Fixtures on the granite table of a measuring machine are held down by M12 screws, and since stone can't hold a thread, this part sits in a hole 20.2 mm across and 30.3 mm deep and gives the screw its hold. Screws are tightened to 20 N m, which pulls upwards with about 8.3 kN, coolant drips on the table, and nothing may stand above the lapped surface, over which workpieces are slid. The yearly need is 8700.

At 8700 a year this is bar work: 303 stainless, turned, grooved, tapped and parted off in one chucking. It turns freely and doesn't rust under coolant.

The body is 20 mm across, so 0.1 mm of epoxy surrounds it, and 30 mm long, which sinks its top 0.3 mm below the table. Over the full bond, 8300 N / (π × 20 × 30 mm²) is 4.4 MPa of shear.

Two grooves, 3 mm wide and 1 mm deep, fill with epoxy and lock the insert if the bond to the smooth steel should let go. Below them 3 mm of wall remains outside the thread: 8300 N on 141 mm² is 59 MPa.

The M12 thread runs right through, which is simple to tap. The price is that a screw reaching deeper than 30 mm would press on the stone and push the insert out. A 0.5 mm chamfer breaks the top edge.

The model, in FreeCAD:

```python
"""Table insert."""

import FreeCAD as App
import Part
from FreeCAD import Vector

LEAD_IN = 0.5
INSERT_D = 20
INSERT_L = 30
INSERT_M = 12
INSERT_KEYS, INSERT_KEY_W, INSERT_NECK = (-12, -22), 3, 18  # grooves for the epoxy


def rod(d, z0, z1):
    return Part.makeCylinder(d / 2, abs(z1 - z0), Vector(0, 0, min(z0, z1)))


p = rod(INSERT_D, -INSERT_L, 0)
top = [e for e in p.Edges if e.CenterOfMass.z > -LEAD_IN / 2]
p = p.makeChamfer(LEAD_IN, top)
for z in INSERT_KEYS:
    groove = rod(INSERT_D + 2, z - INSERT_KEY_W, z).cut(rod(INSERT_NECK, z - INSERT_KEY_W, z))
    p = p.cut(groove)
p = p.cut(rod(INSERT_M, -INSERT_L - 1, 1))

result = p
Part.show(result)
```
